- Closes a round opening in a robot arm's joint against dust and fingers. The same piece serves two places.
- Place one: an opening of 190 mm in a flat hub face of 330 mm.
- Place two: a bearing bore of 127 mm at its mouth, in a face that is flat out to 278 mm. A shaft end turns 4.7 mm below this face.
- Both faces have three M6 threads, evenly spaced on a 228 mm circle about the opening's centre.
- Load: a push of 500 N by hand or boot at the middle. It must not touch the shaft.
- Indoors, in cardboard dust.
- 120 a year.

One flat disc can serve both places, because nothing stands proud of either face. The larger opening sets the stiffness and the smaller face sets the diameter.

I make it 250 mm across. That overlaps the 190 mm opening by 30 mm all round, stays inside the 278 mm flat, and leaves 11 mm from the screw centres to the edge.

At 5 mm thick in aluminium, 500 N at the middle of the 190 mm span bends it about 0.3 mm, far less than the 4.7 mm available. Three clearance holes of 6.6 mm take the M6 screws.

The disc is cut by laser from 5052 sheet and painted. It has no bends or threads, so the cut blank is the finished shape.

The part in CadQuery (millimetres):

```python
"""Round cover."""

import cadquery as cq

CLEAR = {3: 3.4, 4: 4.5, 5: 5.5, 6: 6.6, 8: 9, 10: 11, 12: 13.5, 16: 17.5, 20: 22}
ROUND_COVER, ROUND_COVER_CIRCLE, ROUND_COVER_THICK = 250, 228, 5


def make_round_cover():
    return (
        cq.Workplane("XY")
        .circle(ROUND_COVER / 2)
        .polarArray(ROUND_COVER_CIRCLE / 2, 0, 360, 3)
        .circle(CLEAR[6] / 2)
        .extrude(ROUND_COVER_THICK)
    )


result = make_round_cover()
```
